Top half of a 250 g folding drone's hull; 100,000 a year, outdoors, dry. Millimetres: x from centreline, y rearward, z above ground.

- Lower hull: 60.6 wide in front, 39.0 behind, y -85.5 to 52. The seam lies at z 46.5 at the nose, 49.8 over the front hinges, 27.3 aft of y 17.
- Screws from below, 1.7 mm: (±25, -36.5), (±25, 35), (±24.3, -56). The first pair clamps a 1 mm deck on the seam. The deck runs back level to y 45, and you hold its tail down too.
- Arms turn about the first two pairs. You hold their roots down; each arm lifts 1.2 N at 85 mm.
- GPS board: hangs at z 52.4 from screws at (±12, -57.5), antenna upward.
- Sensor turret: foot 18 wide, y -30.5 to -2.5, at z 61.2, with up to 0.5 of its moulding gate left under the middle of its rear wall; screws at (±5, -26.3), leads between them in a grommet for a 4.4 hole; servo 8.2 wide, y -21.6 to -5.6, down to z 56.9.
- Tail: battery 29.8 wide, top z 43, with a central key 1.5 wide, 1.2 high; 4.4 mm button at z 54.3; warm air out.
- Two headlamps, 15 x 3.8, on the nose's slanting sides, just above the seam.

The GPS antenna looks up through this piece, so it has to be plastic. I mould it in ABS, which also takes paint, with 1.2 mm side walls and a 1.15 mm roof.

The mould parts along the stepped seam. Battery mouth and headlamp openings are notches in the rim, so they form in the main pull. Only the button's hole and the eight tail vents face backward, and one slide makes them all.

Each rear hinge lies outside the narrow tail, so an ear reaches out over it. The ear covers the arm's root and holds a boss for the screw. The front bosses stop 1 mm above the seam and press on the deck. Pilot holes are 1.35 mm for the 1.7 mm screws.

The turret's foot sits in a sunken seat with a deeper well for the servo, which keeps the turret low. Holes in the seat pass its two screws and its leads. Inside corners where the hull's walls turn by more than 50° have a 0.6 mm radius, the servo's well has 0.5 mm and the roots of the bosses have 0.3 mm; the nose's blunter upright corners have none. The corner round the seat's floor is sharp, so a knock on the turret could crack the ABS there. It must get 0.3 mm as well, and the lower edge of the turret's foot a 0.3 mm chamfer to clear it.

The part in CadQuery (millimetres):

```python
"""Upper shell."""

import math
import cadquery as cq

WALL = 1.2
THIN = 1.0
DRAFT = 1.0
PIN_DRAFT = 0.6
SHUT_OFF = 3
WALL_R = 0.6
RIB_R = 0.3
SHARP = 50
GATE_POCKET = (3.6, 0.5)
PILOT_D = 1.35
PILOT_L = 4.6
CLEAR_D = 1.9
BOSS_D = 3.6
FRONT_PIVOT, FRONT_TOP = (25, -36.5), 49.7
REAR_PIVOT, REAR_TOP = (25, 35), 27.2
POST_D = 5.4
END_PLAY = 0.1
NOSE_SEAM, WING_SEAM, TAIL_SEAM = 46.5, FRONT_TOP + END_PLAY, REAR_TOP + END_PLAY
SEAM = [(-130, NOSE_SEAM), (-50, NOSE_SEAM), (-47.5, WING_SEAM), (-2, WING_SEAM), (17, TAIL_SEAM), (100, TAIL_SEAM)]
FLANK = 19.2
TAIL = 52
TAIL_LEAN = 10
NOSE_PLAN = [(7, -85.5), (28.5, -69), (30, -52), (30.3, -27)]
PLAN = [*NOSE_PLAN, (FLANK, -3), (FLANK, 57)]
NOSE_LEAN = 27
HOOD = [(-90, 51.6, 15, 50.2, 44.5), (-75, 56.1, 17, 54.7, 49), (-60, 59.5, 19, 58, 52.4), (-45, 61.7, 20.7, 59.9, 54.6), (-30, 62.8, 21.7, 60.7, 55.6), (-15, 63.3, 22, 60.7, 55.6),
        (0, 63.3, 22, 60.4, 55.4), (15, 63, 22, 59.8, 54.8), (30, 62.4, 22, 59, 54), (45, 61.4, 22, 57.8, 52.8), (60, 60, 22, 56.2, 51.2)]  # y, crown, ridge x, ridge z, z at the eave
EAVE_X, RIDGE_STEP = 30, 0.7
HOOD_WALL = 1.15
SCOOP = [(-14, 21, 62.5), (10, 15.5, 60), (34, 13, 58.8), (58, 12, 57.2)]  # y, x and z of the tail ridge's foot
SCOOP_W, SCOOP_FALL = 12, 4.5
SCOOP_BEVEL, EYE_SINK, EYE_RIM, EYE_POINT = 0.8, 0.25, 0.8, 3.5
EAR, EAR_TOP = [(17, 23), (29.7, 30.7), (32.7, 38.6), (17, 48)], 32.3
NOSE_SCREW = (24.3, -56)
LAMP_ALONG = 13.9
LAMP_L = 15
LAMP_H = 3.8
TAIL_VENT_X, TAIL_VENT_ZS = 7.5, (46.2, 48.6, 53, 55.4)
PACK_HALF = 14.9
PACK_TOP = 43
BAY_PLAY = 0.3
PACK_KEY = (1.5, 12, 1.2)
DECK_REAR = 45
MAIN_BOARD = (31.6, 83.5, 0.8)
MAIN_Z = 52.8
SWITCH_Z = 0.7
BUTTON_D = 4.4
BUTTON_Z = MAIN_Z + MAIN_BOARD[2] + SWITCH_Z
GPS_BOARD = (30, 22, 0.8)
GPS_Y = -57.5
GPS_Z = 51.6
GPS_SCREW_X = 12
SERVO = (8.2, 16, 11.5)
SERVO_R = 0.5
PAN_Y = -17.5
TURRET_SEAT = 61.2
PAN_SERVO_Z = 56.9
BASE_PLAN = [(7.8, -13), (9, -11.8), (9, 13.8), (7.8, 15)]
TURRET_SCREW = (5, -8.8)
GROMMET_D = 4.4


def tan(angle):
    return math.tan(math.radians(angle))


def polar(radius, angle, centre=(0, 0)):
    return centre[0] + radius * math.cos(math.radians(angle)), centre[1] + radius * math.sin(math.radians(angle))


def both(half):
    """A whole outline from its +x half."""
    return [*half, *((-x, y) for x, y in reversed(half))]


def pair(solid):
    return [solid, solid.mirror("YZ")]


def group(solids):
    """Several solids on one Workplane."""
    return cq.Workplane().newObject(solids)


def rect(x, y, length, width):
    """Corners of a rectangle about (x, y)."""
    a, b = length / 2, width / 2
    return [(x + u, y + v) for u, v in both([(a, -b), (a, b)])]


def inset(points, by):
    """The outline with every edge moved inward."""
    edges = list(zip(points, [*points[1:], points[0]]))
    way = math.copysign(1, sum(a[0] * b[1] - b[0] * a[1] for a, b in edges))
    normals = [(way * (a[1] - b[1]) / math.dist(a, b), way * (b[0] - a[0]) / math.dist(a, b)) for a, b in edges]
    reach = [by / (1 + m[0] * n[0] + m[1] * n[1]) for m, n in zip([normals[-1], *normals], normals)]
    return [(x + k * (m[0] + n[0]), y + k * (m[1] + n[1])) for (x, y), m, n, k in zip(points, [normals[-1], *normals], normals, reach)]


def polygon_wire(corners):
    return cq.Wire.makePolygon([cq.Vector(*corner) for corner in corners], close=True)


def stack(*levels):
    """A flat-faced solid through outlines, each given as (points, z)."""
    rings = [[(x, y, z) for x, y in points] for points, z in levels]
    sides = [[a[k - 1], a[k], b[k], b[k - 1]] for a, b in zip(rings, rings[1:]) for k in range(len(a))]
    faces = [cq.Face.makeFromWires(polygon_wire(corners)) for corners in (rings[0], rings[-1], *sides)]
    return cq.Solid.makeSolid(cq.Shell.makeShell(faces)).fix()


def block(points, z0, z1, draft=DRAFT, wall=0, level=None):
    """The outline (true at z0, or at level) drawn from z0 to z1, narrowing by the draft; wall insets it."""
    level, lean = z0 if level is None else level, math.copysign(1, z1 - z0) * tan(draft)
    return stack(*((inset(points, wall + (z - level) * lean), z) for z in (z0, z1)))


def along_x(points, reach=100):
    """A (y, z) outline drawn right across."""
    return block(points, -reach, reach, 0).moved(cq.Location(cq.Plane.named("YZ")))


def pin(at, z0, z1, d, draft=PIN_DRAFT):
    """A boss or a core pin of diameter d at z0, narrowing toward z1."""
    foot, way, high = cq.Vector(*at, z0), cq.Vector(0, 0, z1 - z0), abs(z1 - z0)
    return cq.Solid.makeCone(d / 2, d / 2 - high * tan(draft), high, foot, way) if draft else cq.Solid.makeCylinder(d / 2, high, foot, way)


def pilot(at, mouth, floor):
    """The hole that a screw forms its thread in, tapering beyond the thread to core the boss out."""
    end = mouth + PILOT_L
    return pin(at, mouth, end, PILOT_D, 0).fuse(pin(at, end, floor, PILOT_D, 2))


def gate_pocket(x, y, seat, length):
    """Sunk into a seat under the gate of the piece that stands on it."""
    width, depth = GATE_POCKET
    return block(rect(x, y, width, length), seat - depth, seat + 0.1, -SHUT_OFF)


def anywhere(at):
    return True


def sharp_edges(shape, inside, where):
    """The shape's inside corners, or else its outside ones, whose middles lie where asked."""
    found = []
    for edge in shape.Edges():
        at = edge.positionAt(0.5)
        if where(at):
            faces = edge.ancestors(shape, "Face").Faces()
            first, second = faces[0].normalAt(at).normalized(), faces[-1].normalAt(at).normalized()
            if math.degrees(first.getAngle(second)) > SHARP and shape.isInside(at + (first - second) * 0.01) == inside:
                found.append(edge)
    return found


def eased(hollow, radius, where):
    """A hollow with its sharp edges rounded, which gives the moulding its inside radii."""
    return hollow.fillet(radius, sharp_edges(hollow, False, where))


def add_rooted(part, solids, where=anywhere):
    """Adds ribs or bosses, with a radius at their roots."""
    part = part.union(group(solids))
    boxes = [solid.BoundingBox() for solid in solids]

    def on_them(at):
        return any((at - box.center).Length < box.DiagonalLength / 2 and solid.isInside(at, 0.001) for solid, box in zip(solids, boxes))

    edges = sharp_edges(part.val(), True, lambda at: where(at) and on_them(at))
    return part.newObject(edges).fillet(RIB_R)


def tail_y(z):
    return TAIL - (z - TAIL_SEAM) * tan(TAIL_LEAN)


def under_seam():
    return along_x([*SEAM, (SEAM[-1][0], -40), (SEAM[0][0], -40)])


def hood(wall):
    """The crown between its two ridges, and the shoulder facets outside them."""
    sections = []
    for y, crown, ridge_x, ridge_z, eave_z in HOOD:
        ridge = (ridge_x - 0.4 * wall, ridge_z - wall)
        foot = (ridge[0] + RIDGE_STEP, ridge_z - RIDGE_STEP - wall)
        slope = (ridge_z - RIDGE_STEP - eave_z) / (EAVE_X - ridge_x - RIDGE_STEP)
        half = [ridge, foot, (EAVE_X + 3, foot[1] - slope * (EAVE_X + 3 - foot[0])), (EAVE_X + 3, 18)]
        corners = [cq.Vector(x, y, z) for x, z in both(half)]
        arc = cq.Edge.makeThreePointArc(corners[-1], cq.Vector(0, y, crown - wall), corners[0])
        sections.append(cq.Wire.assembleEdges([arc, *(cq.Edge.makeLine(a, b) for a, b in zip(corners, corners[1:]))]))
    return cq.Solid.makeLoft(sections)


def tail_scoop(wall):
    outlines = [(y, inset([(x, z), (x + SCOOP_W, z - SCOOP_FALL), (x + SCOOP_W, z + 7), (x - 3, z + 7)], -wall)) for y, x, z in SCOOP]
    return cq.Solid.makeLoft([polygon_wire([(x, y, z) for x, z in points]) for y, points in outlines])


def scoop_bevel():
    """A facet along the edge between the scoop and the flank; it runs out at the wing."""
    sections = []
    for y, x, z in SCOOP:
        edge = z - (FLANK - x) * SCOOP_FALL / SCOOP_W - (SCOOP_BEVEL if y > 0 else -2 * SCOOP_BEVEL)
        sections.append(polygon_wire([(FLANK + u, y, edge + v) for u, v in ((0.5, -0.5), (0.5, 3), (-3, 3))]))
    return cq.Solid.makeLoft(sections)


def servo_plan(y):
    return rect(0, y + (SERVO[1] - SERVO[0]) / 2, SERVO[0], SERVO[1])


def turret_well(wall):
    """The seat of the turret's base and the well of its servo."""
    seat = block([(x, y + PAN_Y) for x, y in both(BASE_PLAN)], TURRET_SEAT - wall, 69, -DRAFT, -0.15 - wall)
    well = block(servo_plan(PAN_Y), PAN_SERVO_Z - wall, 68, -DRAFT, -0.05 - wall)
    return [seat, well if wall else eased(well, SERVO_R, lambda at: at.z < 67)]


def upper_skin(wall):
    nose = lambda z: NOSE_PLAN[0][1] + (z - NOSE_SEAM - 0.5) * tan(NOSE_LEAN)
    skin = (
        cq.Workplane(obj=hood(min(wall, HOOD_WALL)))
        .intersect(block(both(PLAN), 23, 68, wall=wall, level=NOSE_SEAM))
        .intersect(along_x(inset([(nose(38), 13), (nose(38), 38), (nose(71), 71), (tail_y(71), 71), (tail_y(13), 13)], wall)))
        .cut(group(pair(tail_scoop(wall))))
    )
    if not wall:
        skin = skin.cut(group(pair(scoop_bevel())))
    return skin.cut(group(turret_well(wall))).val()


def ear_room():
    return block([(FLANK + 0.6, 26.4), *inset(EAR, WALL)[1:3], (FLANK + 0.6, 44.4)], TAIL_SEAM - 1, EAR_TOP - WALL, 3)


def lamp_place(side):
    """The headlamp's place: on the inside of the nose facet, z inward."""
    (x0, y0), (x1, y1) = NOSE_PLAN[:2]
    angle = math.degrees(math.atan2(y1 - y0, x1 - x0))
    x, y = polar(WALL + 0.1, angle + 90, polar(LAMP_ALONG, angle, (x0, y0)))
    (u, v), (m, n) = polar(1, angle), polar(1, angle + 90)
    return cq.Location(cq.Plane(origin=(side * x, y, NOSE_SEAM + LAMP_H / 2), xDir=(-u, -side * v, 0), normal=(side * m, n, 0)))


def lamp_eye():
    """The shallow sinking round the left headlamp, drawn out to a point toward the nose."""
    low, high, half = -LAMP_H / 2 - 0.5, LAMP_H / 2 + EYE_RIM, LAMP_L / 2 + EYE_RIM
    outline = [(half + EYE_POINT, low), (half - 2.4, high), (1.6 - half, high), (-half - 0.6, low)]
    rim = block(both(PLAN), NOSE_SEAM - 1, 60, wall=-2).cut(block(both(PLAN), NOSE_SEAM - 1, 60, -PIN_DRAFT, EYE_SINK, NOSE_SEAM))
    return block(outline, -3, 0, 0).moved(lamp_place(1)).intersect(rim)


def upper_notches():
    """Openings in the rim: the two headlamps in their eyes, and the battery bay with the way for the pack's key."""
    lamp = both([(LAMP_L / 2 + 0.55, -LAMP_H / 2 - 1), (LAMP_L / 2 - 1.75, LAMP_H / 2 + 0.05)])
    bay = block(rect(0, TAIL, 2 * (PACK_HALF + BAY_PLAY), 14), TAIL_SEAM - 1, PACK_TOP + BAY_PLAY)
    keyway = block(rect(0, TAIL, PACK_KEY[0] + 3 * BAY_PLAY, 14), PACK_TOP, PACK_TOP + PACK_KEY[2] + BAY_PLAY)
    return [*(block(lamp, -3, 0.3, 0).moved(lamp_place(s)) for s in (1, -1)), *pair(lamp_eye()), bay, keyway]


def tail_holes():
    vents = [block(rect(s * TAIL_VENT_X, z, 6, 1.2), -TAIL - 2, -tail_y(z) + 2.5, 0) for s in (1, -1) for z in TAIL_VENT_ZS]
    button = pin((0, BUTTON_Z), -TAIL, -tail_y(BUTTON_Z) + 2.5, BUTTON_D + 0.3, 0)
    return [hole.moved(cq.Location(cq.Plane.named("XZ"))) for hole in (*vents, button)]


def make_upper_shell():
    deck_top, gps_top = WING_SEAM + THIN, GPS_Z + GPS_BOARD[2]
    bosses = [(FRONT_PIVOT, deck_top, POST_D, 5.2), (NOSE_SCREW, NOSE_SEAM, BOSS_D, 7.5), ((GPS_SCREW_X, GPS_Y), gps_top, BOSS_D, 5.6)]
    mid_skin = upper_skin(WALL / 2)

    shell = cq.Workplane(obj=upper_skin(0))
    ear = stack((EAR, TAIL_SEAM), (inset(EAR, 0.1), EAR_TOP - 0.8), (inset(EAR, 0.8), EAR_TOP))
    shell = add_rooted(shell, pair(ear), where=lambda at: at.z > TAIL_SEAM + 0.1)
    shell = (
        shell.cut(group([eased(upper_skin(WALL), WALL_R, lambda at: at.z > TAIL_SEAM)]))
        .cut(under_seam())
        .cut(group(pair(eased(ear_room(), WALL_R, lambda at: at.z > TAIL_SEAM))))
    )
    shell = add_rooted(shell, [boss for at, z, d, _ in bosses for boss in pair(pin(at, z, 67, d, -PIN_DRAFT).intersect(mid_skin))])
    shell = add_rooted(shell, pair(pin(REAR_PIVOT, TAIL_SEAM, EAR_TOP - 1, BOSS_D + 0.6, -PIN_DRAFT)))
    shell = shell.cut(group([hole for at, z, _, deep in bosses for hole in pair(pilot(at, z, z + deep))]))
    shell = shell.cut(group(pair(pin(REAR_PIVOT, TAIL_SEAM, EAR_TOP - 1.1, PILOT_D, 0))))
    # Two ribs that hold the deck's tail down
    rib = block(rect(PACK_HALF + 1.2, DECK_REAR + 0.2, WALL, 4.2), deck_top, 63, -PIN_DRAFT).intersect(mid_skin)
    shell = shell.union(group(pair(rib))).cut(group(upper_notches())).cut(group(tail_holes()))
    # The pocket for the gate of the turret's base, on a pad that keeps the wall's thickness
    gate_y = PAN_Y + BASE_PLAN[-1][1] - WALL / 2
    pad = block(rect(0, gate_y, GATE_POCKET[0] + 2 * THIN, WALL + 2 * THIN), TURRET_SEAT - THIN, TURRET_SEAT - GATE_POCKET[1] - HOOD_WALL, SHUT_OFF)
    shell = shell.union(pad).cut(gate_pocket(0, gate_y, TURRET_SEAT, WALL + 0.1))
    screw_x, screw_y = TURRET_SCREW
    holes = [pin((x, PAN_Y + screw_y), TURRET_SEAT - 2, TURRET_SEAT + 1, d, 0) for x, d in ((screw_x, CLEAR_D), (-screw_x, CLEAR_D), (0, GROMMET_D))]
    return shell.cut(group(holes))


result = make_upper_shell()
```
